- Takes wash water from a fixed gallery down to a spinning nozzle disc, and drives a propeller above.
- Datum: the gallery's middle, z up. Water: 113 bar, 120 l/min, at about 380 rpm.
- Pressure seals, 30 mm bore, at z ±16 to ±24; lip seals of 30 mm at ±51.5 to ±58.5.
- 6205 bearings (25 × 15 mm) from ±66 outward; lip seals of 25 mm at ±83 to ±90.
- Disc hub: M24 × 1.5 thread and a copper washer at z −136.5; pilot bore 24.97 mm from −118 to −100.
- The propeller's shaft ends in a 19 mm spigot, 34 mm long, shouldered at z 162, held by two crossed 6 mm pins at 137 and 151. A 26.5 mm tube surrounds this end.
- Torque 65 N m in use, and 100 N m from end to end while the disc is screwed on with the propeller held; thrust 730 N downward. Sea water. 40 a year.

Seals and bearings must go on from both ends, so the shaft is thickest in the middle and steps down outward: 30 mm at the pressure seals, 25 at the bearings, 24 at the thread and top.

On their own, the ramps leave the bearings a shoulder of only 28 mm, where a 6205 needs about 30: the rounded corner of its bore may itself reach out to 28, and the lower shoulder carries the 730 N. So both shoulders stand 2 mm short of the bearings, at z ±64, with the ramps at ±60 to ±64, and a stainless ring slides on to each journal ahead of its bearing: 25.1 mm bore, 31 outside, 2 thick. At 31 mm it turns clear of the 30 mm lip seal's carrier, which ends at ±63.5 with a bore of 32. The two rings are separate pieces, and are asked of the swivel's designer.

It is turned from 316 for sea water. That steel is soft under a seal, so the lands are hard-chromed and polished. The outer lands are 24.94 mm, and the bearings pass over them without touching.

A 16 mm bore from below carries the water at 10 m/s. Four 10 mm cross holes feed it, in two pairs at different heights and square to each other, which keeps metal between them. Each pressure seal climbs a ramp from its own end and never crosses a water hole.

The 19 mm coupling bore leaves a wall of 2.5 mm, on which the two pins press with about 100 MPa at 65 N m, and with about 155 MPa while the disc is set to 100 N m. Soft 316 yields at about 205. The pin holes are reamed through both shafts together, since the pins have no play.

The part in FreeCAD (millimetres):

```python
"""Swivel shaft. Cross holes lead the water into its bore and down to the disc; the jets' recoil tightens the thread at its foot.
The seals' lands are ground under size, hard-chromed up to size and polished. Each seal goes on from its own end, up a ramp, and crosses no water hole; the upper lip seal passes the pin holes closely, so their edges must be smooth."""

import math
import FreeCAD as App
import Part
from FreeCAD import Vector

UP = Vector(0, 0, 1)
LEFT = Vector(1, 0, 0)
AFT = Vector(0, 1, 0)
PRESS = 0.02
LEAD = 0.5
LAND_STEP = 0.06
M24F = (24, 1.5, 22.5)  # d, pitch, drill
B6205 = (25, 52, 15, 33.6)
ROTOR_SEAL = (25, 52, 7)
GALLERY_Z = 196
WATER_SEAL = (30, 40, 8)
SWIVEL_BEARING = 66
SUPPORT_T = 2  # a loose ring of this thickness, 31 mm outside, backs each bearing, as the shoulder at the ramp's foot is too low for it
BORE_CLIP = (55, 45, 2)
BEARING_FLOAT = 0.1
WATERWAY_D, CROSS_HOLE_D, SHAFT_TOP, SHAFT_TOP_D, COUPLING_D, COUPLING_L, PIN_D, PINS = 16, 10, 162, 24, 19, 34, 6, ((137, LEFT), (151, AFT))
DISC_Z = 51.5
DISC_THREAD_TOP = 26.5
DISC_SEAT = 6.5
COPPER_T = 1.5
SHAFT_FOOT = DISC_Z + DISC_SEAT + COPPER_T - GALLERY_Z


def chamfered(points):
    """The corners of a turned section (radius, z); a third number breaks that corner."""
    out = []
    for before, (r, z, *size), after in zip(points[-1:] + points, points, points[1:] + points[:1]):
        for other in (before, after) if size else ():
            step = size[0] / math.dist((r, z), other[:2])
            out.append((r + (other[0] - r) * step, z + (other[1] - z) * step))
        out += [] if size else [(r, z)]
    return out


def section(points):
    corners = [Vector(r, 0, z) for r, z in chamfered(points)]
    return Part.Face(Part.makePolygon(corners + corners[:1]))


def through_hole(across, d, z, way):
    """A hole right across a round piece, through its axis."""
    return Part.makeCylinder(d / 2, across, way * (-across / 2) + Vector(0, 0, z), way)


JOURNAL_R = B6205[0] / 2 + 0.005


def cross_bores(across, d):
    """The holes for the coupling's two crossed pins, which the tube around this end keeps in. They are reamed through both shafts together, and the two stay a pair."""
    return [through_hole(across, d, z, way) for z, way in PINS]


JOURNAL_END = SWIVEL_BEARING + B6205[2]
BORE_CLIP_Z = JOURNAL_END + BEARING_FLOAT
SWIVEL_SEAL = BORE_CLIP_Z + BORE_CLIP[2]  # the circlip backs the lip seal against the sea
SWIVEL_MOUTH_Z = SWIVEL_SEAL + ROTOR_SEAL[2] + 2

SHAFT_SHOULDER = SWIVEL_BEARING - SUPPORT_T
SHAFT_THREAD_END, SHAFT_LAND_R, SHAFT_RAMP = DISC_Z + DISC_THREAD_TOP + 1 - GALLERY_Z, (ROTOR_SEAL[0] - LAND_STEP) / 2, SHAFT_SHOULDER - 4
SHAFT_HALF = [(WATER_SEAL[0] / 2, SHAFT_RAMP), (WATER_SEAL[0] / 2 - 1, SHAFT_SHOULDER), (JOURNAL_R, SHAFT_SHOULDER), (JOURNAL_R, JOURNAL_END), (SHAFT_LAND_R, JOURNAL_END)]
SHAFT_LANDS = ((SHAFT_THREAD_END + 3.5, -JOURNAL_END), (JOURNAL_END, SWIVEL_MOUTH_Z + 2))
WATERWAY_POINT = WATERWAY_D / 2 / math.tan(math.radians(59))  # the drill's point
SWIVEL_SHAFT = [(0, 12 + WATERWAY_POINT), (WATERWAY_D / 2, 12), (WATERWAY_D / 2, SHAFT_FOOT),
                (M24F[0] / 2, SHAFT_FOOT, 1), (M24F[0] / 2, SHAFT_THREAD_END + 2.5), (SHAFT_LAND_R, SHAFT_LANDS[0][0]), *[(r, -z) for r, z in SHAFT_HALF[::-1]], *SHAFT_HALF,
                (SHAFT_LAND_R, SHAFT_LANDS[1][1]), (SHAFT_TOP_D / 2, SHAFT_LANDS[1][1] + 2), (SHAFT_TOP_D / 2, SHAFT_TOP, LEAD), (COUPLING_D / 2, SHAFT_TOP, LEAD),
                (COUPLING_D / 2, SHAFT_TOP - COUPLING_L - 1), (0, SHAFT_TOP - COUPLING_L - 1)]
SWIVEL_SHAFT_BORES = [through_hole(WATER_SEAL[0] + LEAD, CROSS_HOLE_D, 6, LEFT), through_hole(WATER_SEAL[0] + LEAD, CROSS_HOLE_D, -6, AFT),
                      *cross_bores(SHAFT_TOP_D + 0.2, PIN_D - PRESS)]

result = section(SWIVEL_SHAFT).revolve(Vector(0, 0, 0), UP, 360)
for bore in SWIVEL_SHAFT_BORES:
    result = result.cut(bore)

Part.show(result)
```
